A piston slides inside a stainless tube, driven by a screw that tries to turn it with 13 Nm. Something on the piston must run in a slot in the tube and stop that.

From the tube's axis: the piston has a round-ended seat, 24 × 12 mm, with its floor at 43.5 mm and two M4 threads 12 mm apart, 7 mm deep. The tube's bore is at 48 mm radius. Its slot, also 12 mm wide, is open above that, and a cover closes it at 55.5 mm. Travel is 81 mm each way at about 1 mm/s, with frequent small reversals, so play turns into position error. It is greased and sealed in.

Two position switches sense this piece through the cover's holes, so bring its top close to the cover without touching. It is fitted through the slot. Yearly need: six.

The piece slides on stainless under small reversals, where steel could gall, so it is phosphor bronze. Both flanks and the holes are milled in one set-up, which keeps the flanks parallel.

It is a round-ended block, 23.92 × 11.92 mm, with 0.04 mm a side in seat and slot. At 11 mm high its top is 54.5 mm from the axis, 1 mm under the cover and near enough for the switches.

The torque acts on the flank above the tube's bore, about 51 mm out: 13 / 0.051 = 255 N. The straight flank is 12 mm long and 6.5 mm of its height lies in the slot, so the pressure is about 3 MPa.

Two M4 screws hold it down. Their counterbores are 8 mm wide and 4.5 mm deep, which sinks the 4 mm heads below the top and leaves about 2 mm of bronze at the flanks.

The part in OpenSCAD (millimetres):

```openscad
// Guide key. Z = 0 is its underside, on the seat's floor, 43.5 mm from the tube's axis; Z points outward and X runs along the tube.

$fn = 96;

CLEAR = 4.5;  // ISO 273 medium, M4
FIT = 0.04;  // play on each side in seat and slot, taken off the key

KEY_W = 12;
KEY_L = 24;
KEY_H = 11;
KEY_SCREWS = [[-6, 0], [6, 0]];
KEY_SINK = 4.5;
KEY_HEAD = 8;  // counterbore diameter

eps = 0.01;

// A round-ended slot that rises from its floor.
module slot(length, width, depth) {
    linear_extrude(depth)
        hull()
            for (side = [-1, 1])
                translate([side * (length - width) / 2, 0])
                    circle(d = width);
}

// A counterbored through hole, entered from the top of the key.
module screw_hole() {
    translate([0, 0, -eps])
        cylinder(d = CLEAR, h = KEY_H + 2 * eps);
    translate([0, 0, KEY_H - KEY_SINK])
        cylinder(d = KEY_HEAD, h = KEY_SINK + eps);
}

module guide_key() {
    difference() {
        slot(KEY_L - 2 * FIT, KEY_W - 2 * FIT, KEY_H);
        for (spot = KEY_SCREWS)
            translate(spot)
                screw_hole();
    }
}

guide_key();
```
